- Job: seals the piston of an air cylinder against pressure from either side in turn.
- Datum: middle of the piston's groove, on the axis.
- Groove: root 55 mm in diameter, 3.9 mm wide, in a one-piece piston of 62.5 mm. The ring has to stretch over that rim.
- Bore: 63 H8, anodised aluminium. At its end a ramp opens the radius by 0.58 mm.
- Motion: 10 mm, up to 500 mm/s, 5 million strokes on one greasing.
- Pressure: 1 to 10 bar, peaks of 15. At 1 bar the thrust is only 312 N, so friction must be low.
- Temperature: -20 to 80 °C.
- Number: 5,000 a year.

Two U-cups back to back would not fit in 3.9 mm, so one ring carries two lips. It is moulded in TPU of 85 Shore A, soft enough to stretch over the rim and tough enough to run on one greasing.

A heel 3.6 mm wide sits on the groove's root, 0.15 mm tight on the radius, and seals there. A web of 0.9 mm joins it to the lips, so air can enter beside it and press the loaded lip outward. The lips are only 0.66 mm thick and stand 0.35 mm into the bore when free, or 0.49 mm once the heel's stretch has moved them out by 0.14 mm. They bend instead of being squeezed, which keeps friction down; starting at 1 bar is to be tested. The ramp's 0.58 mm clears them at assembly.

Between the lips, the waist is moulded 0.4 mm smaller in radius than the bore. The same stretch leaves it about 0.26 mm off the bore, where it stores grease. The mould parts there too, so no flash touches a sealing edge.

CAD program (CadQuery, mm):

```python
"""Piston seal. Double-acting lip ring: a heel on the groove's root, a web, and two thin lips that the air in the face grooves presses on the bore.
The waist between the lips stands clear of the bore and holds grease. Its middle lies on z = 0."""

import cadquery as cq

BORE = 63
EDGE = 0.3  # broken edges
SEAL_GROOVE_D = 55
LIP_PRESS = 0.35
PISTON_SEAL_W, PISTON_SEAL_STRETCH = 3.6, 0.15  # its heel is stretched onto the groove's root
PISTON_LIP_T, PISTON_LIP_SPAN, PISTON_SEAL_WEB, PISTON_SEAL_HEEL, PISTON_SEAL_RELIEF = 0.6, 3.2, 0.9, 1.8, 0.4


def half_section(*points):
    """A half section for revolving about Z, from (radius, z) corners."""
    return cq.Workplane("XZ").polyline(points).close()


root, bore, half, web = SEAL_GROOVE_D / 2, BORE / 2, PISTON_SEAL_W / 2, PISTON_SEAL_WEB / 2
edge, tip, waist, heel = bore + LIP_PRESS, PISTON_LIP_SPAN / 2, bore - PISTON_SEAL_RELIEF, root + PISTON_SEAL_HEEL
land, ease = 0.4, 0.1
upper = [(waist, 0), (edge, tip - EDGE), (edge - ease, tip), (edge - PISTON_LIP_T, tip), (waist + ease - PISTON_LIP_T, web),  # lip
         (heel + EDGE, web), (heel, half), (root - PISTON_SEAL_STRETCH, half), (root - PISTON_SEAL_STRETCH, half - land), (root + ease, 0)]  # heel
seal = half_section(*upper, *[(r, -z) for r, z in upper[-2:0:-1]]).revolve(360, (0, 0, 0), (0, 1, 0))

result = seal
```
